Two of these face each other and plug onto a busway bar, carrying 300 A each. Six go into a unit, 3,000 a year.

Take the bar's mid-plane and the underside of the copper strap above it as datums. The bar is 6.35 mm thick, may stand 1 mm off centre, and its edge is 52 mm below the strap. The strap is 50 mm wide. Two 6 mm rivets hold the part to it, 23 mm from the mid-plane and 24 mm apart. A separate steel spring, under the same rivets, presses on the part's back about 61 mm down with 90 N. The total grip must exceed 100 N.

From 13 to 79 mm below the strap, an insulating shroud leaves 14.5 mm each side of the mid-plane and 55 mm along the bar.

Conductivity decides the material: ETP copper, 50 x 3 mm, carries 300 A at 2 A/mm². It is laser cut, bent with a 3 mm inside radius, and silver plated so the sliding contact stays clean.

The foot lies flat under the strap, with two 6.2 mm holes. The leg leans 3° inward, so a facing pair stands about 3.7 mm apart and a 6.35 mm bar pushes each finger back 1.3 mm. That adds about 110 N of the copper's own to the spring's 90 N, and plugging in has to overcome both.

Contact is one line, about 63 mm below the strap and 11 mm past the bar's edge. The steel spring bears just above it, so its force goes into the bar and hardly bends the copper. A bar that is 1 mm off sets the free gap. With a gap of 5.7 mm, the bar's far face stands 0.65 mm clear of the free finger, and the copper leg takes at least 100 N/mm to bend inward, so at most 25 N of the spring's 90 N reaches the bar, against the 100 N needed. With 3.7 mm, the far finger is still pushed back 0.33 mm. Outward the foot bends too, and the copper gives about 85 N/mm, so 28 N; the spring, let out by 1 mm, adds about 79 N, which makes 107 N. Half a degree of bend would shift the contact line by 0.5 mm and lose that, so each leg is set on a gauge, 1.7 to 1.9 mm from the mid-plane, and riveted on it. The near finger is pushed back 2.3 mm, which stresses it to about 200 MPa, so the copper is half-hard, with a yield point of at least 220 MPa.

Below the line the tip flares out at 20°, opening a mouth of about 13 mm, and it ends inside the shroud.

The part in FreeCAD (millimetres):

```python
"""Stab finger, drawn free. Touches the bar along one line, 11 past its edge."""

import FreeCAD as App
import Part
from FreeCAD import Vector
from math import cos, radians, sin, tan

BAR_W = 50
STAB_T = 3
STAB_GAP = 3.6  # so small that the far finger still grips a bar that is 1 off centre
STAB_TOUCH = 64
STAB_FLARE = 20
STAB_ROOT = 6.5
STAB_RIVETS = [(i * 23, k * 12) for i in (-1, 1) for k in (-1, 1)]


def polar(r, angle):
    return r * cos(radians(angle)), r * sin(radians(angle))


def moved(points, by):
    return [(x + by[0], y + by[1]) for x, y in points]


def side(points, r, offset):
    """One side of a strip, as edges in order along its centre line, with corners of radius r on that line."""
    def across(direction):
        return Vector(-direction.z, 0, direction.x) * offset

    along = [(b - a).normalize() for a, b in zip(points, points[1:])]
    edges = []
    start = points[0] + across(along[0])
    for p, u, v in zip(points[1:-1], along, along[1:]):
        half = u.getAngle(v) / 2
        a = p - u * (r * tan(half)) + across(u)
        mid = p + (v - u).normalize() * (r / cos(half) - r) + across((u + v).normalize())
        b = p + v * (r * tan(half)) + across(v)
        edges += [Part.LineSegment(start, a).toShape(), Part.Arc(a, mid, b).toShape()]
        start = b
    edges.append(Part.LineSegment(start, points[-1] + across(along[-1])).toShape())
    return edges


def bent(points, t, r, width):
    """A strip, bent along a centre line in the XZ plane."""
    points = [Vector(x, -width / 2, z) for x, z in points]
    out = side(points, r + t / 2, t / 2)
    back = side(points[::-1], r + t / 2, t / 2)
    tip = Part.LineSegment(out[-1].Vertexes[-1].Point, back[0].Vertexes[0].Point).toShape()
    root = Part.LineSegment(back[-1].Vertexes[-1].Point, out[0].Vertexes[0].Point).toShape()
    section = Part.Wire(out + [tip] + back + [root])
    return Part.Face(section).extrude(Vector(0, width, 0))


def drill(part, d, points, top, depth):
    return part.cut([Part.makeCylinder(d / 2, depth, Vector(x, y, top - depth)) for x, y in points])


x, z = (STAB_GAP + STAB_T) / 2, -STAB_TOUCH
finger = bent([(35, -STAB_T / 2), (STAB_ROOT, -STAB_T / 2), (x, z), *moved([polar(14, STAB_FLARE - 90)], (x, z))], STAB_T, STAB_T, BAR_W)
finger = drill(finger, 6.2, STAB_RIVETS[2:], 0, STAB_T)

result = finger
Part.show(result)
```
